In a robot's spring balancer, a rod joins the springs' piston to an eye on the arm.

Datum: the eye's rear face.
- Eye: bore 40 mm, 58 deep, with a 16 mm cross pin 26 mm in.
- Piston: its near face lies 514 mm behind the datum. It has a 40 mm bore, 46 deep, and a hole for one M20 screw from behind, whose head clamps 18 mm.
- Guide: two PTFE-lined bushes, 50 mm bore, 40 long, centres 192 mm apart.
- Pull: 27 to 41 kN, at every swing of the arm. Stroke: 116 mm.
- Up to 122 mm of rod comes out of the guide into dust and coolant.
- Our lathes take 1,000 mm.
- Make 200 a year.

The pull varies between 27 and 41 kN for the robot's whole life, and the surface must stay smooth in dust. The rod is 42CrMo4 bright bar, ground and hard chromed to 49.96 mm, which runs in the 50 mm bushes.

Both ends are turned to 40 mm. The shoulders stand 514 mm apart and set the piston's distance from the eye. The whole rod is 614 mm long, well within the lathe.

At the front a 55 mm spigot enters the eye. The 16 mm cross-hole leaves 633 mm² of it, so the stress is 41,000 / 633 = 65 N/mm². The pin, in double shear, sees 102.

At the back a 45 mm spigot centres the piston, 1 mm short of its bore's floor, so that the shoulder seats. An M20 thread, 37 mm deep, takes the screw. On its 245 mm² the pull makes 167 N/mm², which suits a class 12.9 screw.

The model, in CadQuery:

```python
"""Balancer rod. z = 0 is the rear shoulder, on the piston's near face; z runs toward the eye, whose rear face, the brief's datum, lies at z = 514."""

import cadquery as cq

PITCH = 2.5  # M20
TAP_DRILL = 17.5

ROD_D = 50
ROD_END = (40, 55)  # diameter, length
ROD_PIN = (16, 60, 26)  # diameter, length, from the rod's shoulder

SLIP = -0.02

PISTON_BOLT = (20, 50, 18)  # size, length, grip
ROD_LENGTH = 514  # between its shoulders
start = -45
edge = 1  # chamfer on the corners that stand out

size, length, grip = PISTON_BOLT
thread = length - grip + 2 * PITCH  # length of the thread
depth = thread + 3 * PITCH
end_d = ROD_END[0] + SLIP

# The turned blank
rod = (
    cq.Workplane("XY")
    .circle((ROD_D - 0.04) / 2)
    .extrude(ROD_LENGTH)
    .faces("<Z or >Z")
    .edges()
    .chamfer(edge)
)
rear = (
    cq.Workplane("XY")
    .circle(end_d / 2)
    .extrude(start)
    .faces("<Z")
    .edges()
    .chamfer(edge)
)
front = (
    cq.Workplane("XY", origin=(0, 0, ROD_LENGTH))
    .circle(end_d / 2)
    .extrude(ROD_END[1])
    .faces(">Z")
    .edges()
    .chamfer(edge)
)
piece = rod.union(rear).union(front)

# Thread for the piston bolt
piece = (
    piece.faces("<Z")
    .workplane(origin=(0, 0, start))
    .cboreHole(TAP_DRILL, size, thread, depth)
)

# Cross hole for the pin
pin_hole = (
    cq.Workplane("YZ", origin=(0, 0, ROD_LENGTH + ROD_PIN[2]))
    .circle(ROD_PIN[0] / 2)
    .extrude(ROD_END[0] / 2 + 1, both=True)
)

result = piece.cut(pin_hole)
```
